Lid of a pool robot's sealed pod; pumps stand on it, motors hang below. Origin: centre of its underside, z up; mm.
- Pod body: flange 190 × 136, R30; bore 153.9 × 101.9 for a 3 mm O-ring, down to a ledge at z −5.7 that keeps the ring from below, then 149.8 × 97.8; screws 3.5 at (0, ±62), (±88, ±46).
- Motors at (52, 26) and, turned 180°, (−52, −26): face z −12, boss Ø13 × 4, shaft Ø5, seal 16 × 6.
- Motor plates, top z −10, turned −45°: screws at (±22, 0), (22, −28). Water must cool the patch at (22, −14): 8 W.
- Pump casings: screws at (20.5, 35.5), (−39.3, −27.5), (24, −50.4) from each shaft, z 12.
- Hangs from Ø7.5 bosses at (±44, ±77), z 22.
- Circuit board: (±12, ±37), z −9. Wall sensor: (±7, −111), z −12. Lead clip: (0, 82), z 3.
- M12 glands: (48, −32), (−48, 32).
- 0.3 bar outside; 50,000 a year.

Pumps, motors, board and wall sensor are all fixed to this lid, so I mould their seats in one ABS part and hold their positions in one tool.

The plate is 3 mm thick, with ribs below against the water. A spigot 9 mm deep enters the bore and squeezes the O-ring sideways by a quarter, so the screws needn't press it. A shoulder on the spigot keeps the ring from above. Outside, two cheeks grip the body's long sides, which the ring would push outward.

Each shaft seal presses into a seat 0.2 to 0.3 mm too small, over a grease pocket. A ring directly below centres the motor's boss, which keeps shaft and seal in line.

For cooling, a well opens from the deck down to each motor plate. An O-ring groove round its foot seals it, and water touches the metal.

Four hollow towers reach the hanging bosses. Arms carry the wall sensor and the lead's clip beyond the edge.

CAD program (CadQuery, mm):

```python
"""Pod lid. The underside of its plate, z = 0 in the brief, lies on z = 95 here."""

from math import radians, tan
import cadquery as cq

DRAFT = 1
GAP = 0.3
ENDS = (0, 180)
SIDES = (1, -1)
PUMP_X, PUMP_Y = 52, 26
POD_R = 26
POD_WALL = 3
POD_L, POD_W = 2 * (PUMP_X + POD_R), 2 * (PUMP_Y + POD_R)
LID_L, LID_W, LID_R, LID_Z = 190, 136, 30, 95
DECK_Z = LID_Z + POD_WALL
GROOVE_DEPTH = 2.25
GROOVE_TOP = 93.5
SPIGOT_IN, SPIGOT_T, SPIGOT_H = POD_WALL + GAP, 2.4, 9
CHEEK_L, CHEEK_T, CHEEK_H, CHEEK_PLAY = 100, 2.2, 6, 0.1  # the lid's cheeks keep the body's long walls from giving way
LID_RIBS, END_RIB_Y, LID_RIB_T, LID_RIB_H = (-30, -12, 12, 30), -16, 1.8, 6
LID_SCREWS = [(0, 62), (0, -62), *((x, y) for x in (-88, 88) for y in (-46, 46))]
HANGERS = [(x, y) for x in (-44, 44) for y in (-77, 77)]
HANGER_Z, HANGER_T = 117, 2.5
GLAND_AT = (48, -32)
GLAND_D = 12
MOTOR_BOSS = (13, 4)
PLATE_T, PLATE_Z, PLATE_HOLES, PLATE_TURN = 2, 83, 44, -45
COOLER_Y = -14
COOLER_D = 15
COOLER_OUTSIDE = 23.4
COOLER_GROOVE = (17.2, 21.2, 1.15)
SHAFT_D = 5
SEAL_D, SEAL_T = 16, 6
CASING_EARS = [(20.5, 35.5), (-39.3, -27.5), (24, -50.4)]
EAR_H = 9
BOARD_Z = 86
BOARD_HOLES = [(x, y) for x in (-12, 12) for y in (-37, 37)]
SENSOR, SENSOR_Y, SENSOR_Z, SENSOR_HOLES = (23, 14, 6), -111, 83, 14
COUPLING_Y = 94
CLIP_W = 10
CLIP_REACH = 12
MEDIUM = (2.9, 2.3, 3.3, 6.5)
LARGE = (3.5, 2.8, 4, 7.5)


def lean(height, draft=DRAFT):
    return abs(height) * tan(radians(draft))


def post(d, z0, z1, draft=DRAFT):
    """A round boss, pin or hole, d across at z0, that narrows toward z1."""
    height, base, up = abs(z1 - z0), cq.Vector(0, 0, z0), cq.Vector(0, 0, z1 - z0)
    if not draft:
        return cq.Workplane(obj=cq.Solid.makeCylinder(d / 2, height, base, up))
    return cq.Workplane(obj=cq.Solid.makeCone(d / 2, d / 2 - lean(height, draft), height, base, up))


def pilot(size, z0, z1):
    """The hole for a thread-forming screw, from its mouth at z0."""
    return post(size[1] + 0.08, z0, z1, DRAFT / 2)


def block(length, width, z0, z1, r=0, draft=DRAFT):
    """A block with corners of radius r, length x width at z0, that narrows toward z1."""
    outline = cq.Sketch().rect(length, width)
    if r:
        outline = outline.vertices().fillet(r)
    plane = cq.Plane((0, 0, z0), (1, 0, 0), (0, 0, z1 - z0))
    return cq.Workplane(plane).placeSketch(outline).extrude(abs(z1 - z0), taper=draft)


def pod_form(out, z0, z1, draft=DRAFT):
    """A block that stands off the pod's wall by out."""
    return block(POD_L + 2 * out, POD_W + 2 * out, z0, z1, POD_R + out, draft)


def washer(bore, outside, thick):
    return cq.Workplane("XY").circle(outside / 2).circle(bore / 2).extrude(thick)


def pos(x, y, z=0):
    return cq.Location(cq.Vector(x, y, z))


def placed(body, places):
    """A copy of the body at each of the places, which are points or locations."""
    return cq.Workplane("XY").pushPoints(places).eachpoint(lambda place: body.val().moved(place))


BOTH_ENDS = [cq.Location(cq.Vector(0, 0, 0), cq.Vector(0, 0, 1), turn) for turn in ENDS]
PUMPS = [end * pos(PUMP_X, PUMP_Y) for end in BOTH_ENDS]
MOTORS = [pump * cq.Location(cq.Vector(0, 0, 0), cq.Vector(0, 0, 1), PLATE_TURN) for pump in PUMPS]
PLATE_SCREWS = [(-PLATE_HOLES / 2, 0), (PLATE_HOLES / 2, 0), (PLATE_HOLES / 2, 2 * COOLER_Y)]
COOLERS = [motor * pos(PLATE_HOLES / 2, COOLER_Y) for motor in MOTORS]

boss = MEDIUM[3]
seal_z, ring_z, tower, arm_w = DECK_Z - SEAL_T, PLATE_Z + PLATE_T + GAP, 15, SENSOR[0] + 1
hanging = [(motor * pos(*at), PLATE_Z + PLATE_T) for motor in MOTORS for at in PLATE_SCREWS]
hanging += [(pos(*at), BOARD_Z) for at in BOARD_HOLES]
hanging += [(pos(s * SENSOR_HOLES / 2, SENSOR_Y), SENSOR_Z) for s in SIDES]

spigot = (
    pod_form(-SPIGOT_IN, LID_Z, LID_Z - SPIGOT_H, DRAFT / 2)
    .faces("<Z")
    .edges()
    .chamfer(0.6)
    .union(pod_form(GROOVE_DEPTH - SPIGOT_IN - GAP, LID_Z, GROOVE_TOP))
    .cut(pod_form(-SPIGOT_IN - SPIGOT_T, LID_Z - SPIGOT_H, LID_Z, DRAFT / 2))
)
cheek = block(CHEEK_L, CHEEK_T, LID_Z, LID_Z - CHEEK_H).faces("<Z").edges().chamfer(0.5)

hanger_arms = (
    cq.Workplane("XY", origin=(0, 0, LID_Z))
    .pushPoints([(x, y * 0.85) for x, y in HANGERS])
    .slot2D(0.3 * abs(HANGERS[0][1]) + tower + 2, tower + 2, 90)
    .extrude(POD_WALL)
)
# the arm of the wall sensor
sensor_arm = block(arm_w, 6 - SENSOR_Y, LID_Z, DECK_Z, 5, 0).translate((0, (SENSOR_Y - 6) / 2, 0))
# the arm of the lead's clip
clip_arm = block(CLIP_W + 8, COUPLING_Y + 6, LID_Z, DECK_Z, 5, 0).translate((0, (COUPLING_Y + 6) / 2, 0))
lid = (
    block(LID_L, LID_W, LID_Z, DECK_Z, LID_R, 0)
    .union(block(CHEEK_L, LID_W + 2 * (CHEEK_PLAY + CHEEK_T), LID_Z, DECK_Z, draft=0))
    .union(hanger_arms)
    .union(sensor_arm)
    .union(clip_arm)
    .union(spigot)
)
cheek_y = (LID_W + 2 * CHEEK_PLAY + CHEEK_T) / 2
lid = lid.union(placed(cheek, [(0, s * cheek_y) for s in SIDES]))

# ribs against the water's pressure
rib = block(LID_RIB_T, POD_W - 2 * (POD_WALL + GAP + 1), LID_Z, LID_Z - LID_RIB_H + 0.8)
lid = lid.union(placed(rib, [(x, 0) for x in LID_RIBS]))
rib_end = POD_L / 2 - SPIGOT_IN - 1
end_rib = block(rib_end - LID_RIBS[-1], LID_RIB_T, LID_Z, LID_Z - LID_RIB_H + 0.8)
lid = lid.union(placed(end_rib, [end * pos((LID_RIBS[-1] + rib_end) / 2, END_RIB_Y) for end in BOTH_ENDS]))

# ribs on the sensor's arm
arm_rib = block(LID_RIB_T, 65, DECK_Z, DECK_Z + LID_RIB_H)
lid = lid.union(placed(arm_rib, [(s * SENSOR_HOLES / 2, SENSOR_Y + 31) for s in SIDES]))

clip_at = [(0, COUPLING_Y - CLIP_REACH)]
lid = lid.union(placed(post(LARGE[3], LID_Z, DECK_Z - 13), clip_at))
lid = lid.cut(placed(pilot(LARGE, DECK_Z, DECK_Z - 11), clip_at))

lid = lid.union(placed(post(tower, DECK_Z, HANGER_Z + 1), HANGERS))
for hole in (
    post(tower - 5, LID_Z, HANGER_Z - HANGER_T),
    post(LARGE[2], LID_Z, HANGER_Z, 0),
    post(LARGE[3] + GAP, HANGER_Z, HANGER_Z + 1, -20),
):
    lid = lid.cut(placed(hole, HANGERS))

# seat of the shaft seal, over a grease pocket
lid = lid.union(placed(post(SEAL_D + 5, LID_Z, seal_z - 3.5), PUMPS))
# a ring centres the motor's boss under the seal
lid = lid.union(placed(post(MOTOR_BOSS[0] + 4.4, seal_z - 3.5, ring_z), PUMPS))
for hole in (
    post(MOTOR_BOSS[0] + 0.15, seal_z - 3.5, ring_z, 0),
    post(MOTOR_BOSS[0] + 0.15, ring_z + 0.5, ring_z, -30),
    post(SEAL_D - 0.3, seal_z, DECK_Z, -DRAFT / 2),
    post(SEAL_D - 0.3, DECK_Z - 0.6, DECK_Z, -30),
    post(10, seal_z, seal_z - 1.5),
    post(SHAFT_D + 0.6, seal_z, seal_z - 4, 0),
):
    lid = lid.cut(placed(hole, PUMPS))

ears = [pump * pos(*at) for pump in PUMPS for at in CASING_EARS]
lid = lid.union(placed(post(boss, DECK_Z, DECK_Z + EAR_H), ears))
lid = lid.cut(placed(pilot(MEDIUM, DECK_Z + EAR_H, DECK_Z), ears))

lid = lid.union(placed(post(COOLER_OUTSIDE, PLATE_Z + PLATE_T, LID_Z, -DRAFT), COOLERS))
for at, z in hanging:
    lid = lid.union(placed(post(boss, LID_Z, z), [at]))
    lid = lid.cut(placed(pilot(MEDIUM, z, LID_Z), [at]))
cooler_seats = [cooler * pos(0, 0, PLATE_Z + PLATE_T) for cooler in COOLERS]
lid = lid.cut(placed(post(COOLER_D, 0, DECK_Z - PLATE_Z, -5), cooler_seats))
lid = lid.cut(placed(washer(*COOLER_GROOVE), cooler_seats))

lid = lid.cut(placed(post(LARGE[2], LID_Z, DECK_Z, 0), LID_SCREWS))
lid = lid.cut(placed(post(GLAND_D + 0.2, LID_Z, DECK_Z, 0), [end * pos(*GLAND_AT) for end in BOTH_ENDS]))

result = lid
```
